- Carries tap or chiller water, up to 1 bar, through the buffer of an electrophoresis tank and takes out 12 W. The buffer may be 5 K warmer than the water.
- The buffer is live at up to 350 V DC; the water is earthed.
- Datum: tank centre, z = 0 on the bench. The floor's top is z = 4 and the buffer's surface z = 209.
- Inside, the tank is 244 x 133 at the floor. Panels narrow it to y ±57 for |x| < 62 and to x ±118 for |y| < 27.
- A gel insert fills x ±118 from z = 19 up: y ±48 below z = 32, y ±54 above.
- The tank's rim has two notches 11.5 wide, at y = -59 on the left and y = +59 on the right, for a line centred at z = 246. Where they cross the tank's wall, at x ±127 to ±131, they reach down to z = 235, so the line may still bend there; farther out they end at z = 239. The lid reaches x = ±150.
- Hoses of 9 to 10 bore are pushed on outside the lid with up to 35 N.
- It is lifted out for washing. 1,500 a year, 4 to 45 °C.

Earthed water inside live buffer calls for a wall that insulates by itself, so this is plain PVC tube, 10 outside with a 1 mm wall. A coated metal tube would be safe only until scratched.

The path lies flat on the floor, its top at z = 14, 5 under the insert. It snakes from one side to the other, rises in two opposite corners and leaves over the rim, so nothing needs sealing. About 1.0 m is under buffer: 12 W x ln(10/8) / (2π x 0.16 x 1.0 m) = 2.7 K through the wall, which leaves 2.3 K for the water films. At 1 bar the hoop stress is 0.1 x 4 / 1 = 0.4 MPa.

Every bend has the same 23 mm centre-line radius, so one former does them all while the tube is hot. The two halves are the same shape turned by 180°. Straight ends stand 35 mm out of the lid for hose and clip.

CAD program (CadQuery, mm):

```python
"""Cooling coil."""

from math import asin, atan2, cos, hypot, radians, sin
import cadquery as cq

TANK_WALL = 4
COIL_D, COIL_WALL, COIL_R, COIL_LEAN = 10, 1, 23, 2.5
COIL_LOOP_X, COIL_LOOP_Y, COIL_Y, COIL_END_X, COIL_END_Z = 36, 20, 59, 185, 246


def coil_path():
    """The centre line, from the left hose end to the right one: one half, and the same turned about z."""
    floor, lean, run_x = TANK_WALL + COIL_D / 2, radians(COIL_LEAN), COIL_LOOP_X + 3 * COIL_R
    slant = atan2(COIL_LOOP_Y, COIL_LOOP_X) + asin(COIL_R / hypot(COIL_LOOP_X, COIL_LOOP_Y))
    rise, turn_y = cq.Vector(sin(lean), 0, cos(lean)), COIL_Y - COIL_R
    knee = cq.Vector(run_x, COIL_Y, floor) + rise * COIL_R
    neck = knee + rise * ((COIL_END_Z - COIL_R * (1 - sin(lean)) - knee.z) / cos(lean))
    half = [
        cq.Vector(COIL_LOOP_X - COIL_R * sin(slant), COIL_LOOP_Y + COIL_R * cos(slant), floor),
        cq.Vector(COIL_LOOP_X + COIL_R, COIL_LOOP_Y, floor),
        cq.Vector(COIL_LOOP_X + COIL_R, -turn_y, floor),
        cq.Vector(run_x, -turn_y, floor),
        cq.Vector(run_x, turn_y, floor),
        knee,
        neck,
        cq.Vector(neck.x + COIL_R * cos(lean), COIL_Y, COIL_END_Z),
        cq.Vector(COIL_END_X, COIL_Y, COIL_END_Z),
    ]
    points = [cq.Vector(-p.x, -p.y, p.z) for p in reversed(half)] + half

    # straight runs and bends alternate, each bend tangent to the run before it
    edges = [cq.Edge.makeLine(points[0], points[1])]
    for i in range(1, len(points) - 1, 2):
        before, start, end, after = points[i - 1 : i + 3]
        edges.append(cq.Edge.makeTangentArc(start, start - before, end))
        edges.append(cq.Edge.makeLine(end, after))
    return cq.Wire.assembleEdges(edges)


coil = (
    cq.Workplane("YZ", origin=(-COIL_END_X, -COIL_Y, COIL_END_Z))
    .circle(COIL_D / 2)
    .circle(COIL_D / 2 - COIL_WALL)
    .sweep(coil_path(), transition="transformed")
)

result = coil
```
